Inside a turbo pump's hollow rotor stands a column that holds the motor's stator and the shaft's upper bearing. Heights in mm from its foot.

- Foot: in a base with a bore of 108, 3 deep, whose floor has an opening 81 across for the returning oil; four M5 screws from below on a circle of 92.
- Stator: steel, 80 across, from 17 to 67, with windings 16 longer at each end. Two 6 mm locating holes lie opposite each other at 29. Torque 0.3 N m; it must stay fixed when hot.
- Bearing: 20 x 42 x 12, from 91 to 103, at 36,000 rpm. Its outer ring floats on two O-rings of 2 mm cord and 0.1 of oil. A spring pushes it down with 100 N, to preload a second bearing on the shaft.
- A cap closes the top at 106, with four M4 screws on 56.
- Oil from the bearing must run back down past the stator.
- The rotor leaves 132 across from 49 up.
- Vacuum; 30 a year.

The column must line up motor and bearing, and lead oil down. It is turned from 6061-T6, which takes the motor's heat to the base.

The stator is shrunk in with 0.09 mm of interference. Aluminium grows faster than steel, and the grip is gone after 0.09 / (80 x 11.5e-6) = 98 K, at about 118 °C. Two M6 set screws therefore enter the stator's locating holes as well.

The bearing's bore is 42.2 mm, which leaves the 0.1 mm oil film, with two grooves for the O-rings. The ledge under the outer ring lies 0.3 mm lower than the ring. If they touched, the spring's force would end in the column and never reach the second bearing.

Two 8 mm flutes beside the stator start 3 mm above its core and carry the oil to the foot. They are drilled before the bore is turned.

The holes for the cap's screws are drilled through into the motor's room, so that no air stays under the screws.

The part in OpenSCAD (millimetres):

```openscad
// Motor column. Holds the motor and the upper bearing; oil runs back past the motor in two flutes.
// Its foot lies at z = 33, so take 33 from a z here to get the height above the foot.

$fn = 96;

COLUMN_R = 54;
COLUMN_Z = 33;
COLUMN_TOP = 139;
BEARING_CAP_PCD = 56;
MOTOR_D = 80;
MOTOR_Z = [50, 100];
STATOR_SHRINK = 0.09;
STATOR_KEY = 6;
STATOR_KEY_Z = 62;
UPPER_BEARING = [20, 42, 12];
UPPER_Z = 124;
BEARING_FLOAT = 0.3;  // under the upper bearing's outer ring, so that its spring preloads both bearings
// each outer ring floats on two O-rings and a film of oil
DAMPER_CORD = 2;
DAMPER_SQUEEZED = 0.85;
DAMPER_W = 2.5;
DAMPER_INSET = 2.25;
OIL_FILM = 0.1;
OIL_DRAIN = 8;
CARRIER_PCD = 92;
SPIGOT_PLAY = 0.07;  // H7/f7: the column's foot in the base
FLUTE_TOP = MOTOR_Z[1] + 3;
PITCH = [[3, 0.5], [4, 0.7], [5, 0.8], [6, 1], [8, 1.25], [10, 1.5], [12, 1.75], [16, 2]];
DRILL_POINT = 140;  // carbide drills
JIG_POINT = 118;    // high-speed steel drills
eps = 0.01;

// Points on a bolt circle, straddling the axes unless start says otherwise.
function bolt_circle(d, count, start = undef) =
    let (first = is_undef(start) ? 180 / count : start)
    [for (k = [0 : count - 1]) let (a = first + 360 * k / count) d / 2 * [cos(a), sin(a)]];

function point_length(d, point = DRILL_POINT) = d / 2 / tan(point / 2);

function tap_drill(size) = size - lookup(size, PITCH);

function damper_zs(bearing, z) = [z + DAMPER_INSET, z + bearing[2] - DAMPER_INSET];

function damper_root(bearing) = bearing[1] + 2 * DAMPER_SQUEEZED * DAMPER_CORD;

// Revolves a profile of (radius, z) about z.
module turn(points) {
    rotate_extrude($fn = 360) polygon(points);
}

module ring(outside, inside, z0, z1) {
    turn([[inside / 2, z0], [outside / 2, z0], [outside / 2, z1], [inside / 2, z1]]);
}

// Holes along z, open at both ends.
module holes(d, points, z0, z1) {
    for (p = points)
        translate([p[0], p[1], z0 - eps]) cylinder(d = d, h = z1 - z0 + 2 * eps);
}

// Holes up from z that end in the drill's point.
module blind_holes(d, points, z, depth, point = DRILL_POINT) {
    for (p = points)
        translate([p[0], p[1], z])
            rotate_extrude()
                polygon([[0, -eps], [d / 2, -eps], [d / 2, depth], [0, depth + point_length(d, point)]]);
}

// Blind threads, drilled two pitches deeper.
module tap(size, points, z, depth) {
    for (p = points)
        translate([p[0], p[1], z - eps]) cylinder(d = size, h = depth + eps);
    blind_holes(tap_drill(size), points, z, depth + 2 * lookup(size, PITCH));
}

module damper_grooves(bearing, z) {
    for (middle = damper_zs(bearing, z))
        ring(damper_root(bearing), bearing[1], middle - DAMPER_W / 2, middle + DAMPER_W / 2);
}

seat = UPPER_BEARING[1] / 2 + OIL_FILM;
motor = (MOTOR_D - STATOR_SHRINK) / 2;
roof = UPPER_Z - 4;
rim = COLUMN_R - SPIGOT_PLAY / 2;

module column() {
    difference() {
        turn([
            [motor + 0.5, COLUMN_Z], [rim - 0.6, COLUMN_Z], [rim, COLUMN_Z + 0.6],
            [rim, COLUMN_TOP - 1], [rim - 1, COLUMN_TOP], [seat + 0.3, COLUMN_TOP],
            [seat, COLUMN_TOP - 0.6], [seat, UPPER_Z - BEARING_FLOAT],
            [seat - 2, UPPER_Z - BEARING_FLOAT], [seat - 2, roof], [MOTOR_D / 2 - 2, roof],
            [MOTOR_D / 2 - 2, MOTOR_Z[1]], [motor, MOTOR_Z[1]], [motor, MOTOR_Z[0]],
            [motor + 0.5, MOTOR_Z[0] - 2]
        ]);
        damper_grooves(UPPER_BEARING, UPPER_Z);
        blind_holes(OIL_DRAIN, bolt_circle(MOTOR_D, 2, 0), COLUMN_Z, FLUTE_TOP - COLUMN_Z, JIG_POINT);
        translate([0, 0, STATOR_KEY_Z])
            rotate([-90, 0, 0])
                cylinder(d = STATOR_KEY, h = 2 * COLUMN_R + 2 * eps, center = true);
        tap(5, bolt_circle(CARRIER_PCD, 4), COLUMN_Z, 14);
        translate([0, 0, eps])
            holes(4, bolt_circle(BEARING_CAP_PCD, 4), COLUMN_TOP - 10, COLUMN_TOP);
        holes(tap_drill(4), bolt_circle(BEARING_CAP_PCD, 4), roof, COLUMN_TOP);  // drilled through, so that they trap no air
    }
}

column();
```
